The lift belt of a small robot runs over a wheel at the top of a hollow column. Design the carrier that holds the wheel's axle and lets the belt be tightened. Origin: the wheel's axis, on the column's outer face.
- Axle: a shoulder screw with an M5 thread 9.5 mm long, coming from inside. The belt runs 12.5 mm inside the face.
- The column's wall is 4 mm thick. It has an opening 25 mm wide and 29 mm high round the axis, and two M4 threads 24 mm below it, 10 mm to each side.
- A jack screw pushes the carrier up from a point 34 mm below the axis and 3.2 mm outside the face.
- Belt ends can be clamped only at whole teeth, 3 mm apart; the carrier takes up the rest.
- Each belt run pulls down with up to 83 N.
- Free space: 16 mm above the axis, 18.5 mm to one side.
- Indoors, 200 a year.

A flat plate on the column's outside does all of this: 32 × 46 mm, laser-cut from 4 mm stainless steel 304. The axle screws into an M5 thread in it, with room behind for a lock nut.

Two slots let the plate slide 4 mm in all. Each millimetre takes up two of belt, so the range is 8 mm, more than two teeth.

The belt pulls with 2 × 83 = 166 N, 15.7 mm inward of the jack screw, and so tips the plate's top against the wall. Over the 36 mm from the top edge down to the screws, these must hold 166 × 15.7 / 36 = 72 N. At the axle's hole the plate bends with at most 72 × 24 = 1,730 N·mm. The section there is 27 × 4² / 6 = 72 mm³, so the stress is 24 MPa, far below the steel's yield.

The plate ends 12 mm above the axis, which leaves 2 mm of headroom at full lift.

The part in FreeCAD (millimetres):

```python
"""Idler plate."""

import FreeCAD as App
import Part
from FreeCAD import Vector

IDLER_PLATE, IDLER_PLATE_T, IDLER_SCREWS = ((-16, 16), (-34, 12)), 4, [(-10, -24), (10, -24)]
SLACK = 4


def span(xs, ys):
    """A rectangle between limits."""
    corners = [(xs[0], ys[0]), (xs[1], ys[0]), (xs[1], ys[1]), (xs[0], ys[1]), (xs[0], ys[0])]
    return Part.Face(Part.makePolygon([Vector(x, y, 0) for x, y in corners]))


def slot(x, y, length, width):
    """A slot along Y, with length between its end centres."""
    r, h = width / 2, length / 2
    a, b = Vector(x + r, y - h, 0), Vector(x + r, y + h, 0)
    c, d = Vector(x - r, y + h, 0), Vector(x - r, y - h, 0)
    return Part.Face(Part.Wire([
        Part.LineSegment(a, b).toShape(),
        Part.Arc(b, Vector(x, y + h + r, 0), c).toShape(),
        Part.LineSegment(c, d).toShape(),
        Part.Arc(d, Vector(x, y - h - r, 0), a).toShape(),
    ]))


plate = span(*IDLER_PLATE).extrude(Vector(0, 0, IDLER_PLATE_T))
plate = plate.makeFillet(3, [e for e in plate.Edges if e.BoundBox.ZLength > IDLER_PLATE_T / 2])

plate = plate.cut(Part.makeCylinder(2.5, IDLER_PLATE_T))
for x, y in IDLER_SCREWS:
    plate = plate.cut(slot(x, y, SLACK, 4.5).extrude(Vector(0, 0, IDLER_PLATE_T)))

result = plate
Part.show(result)
```
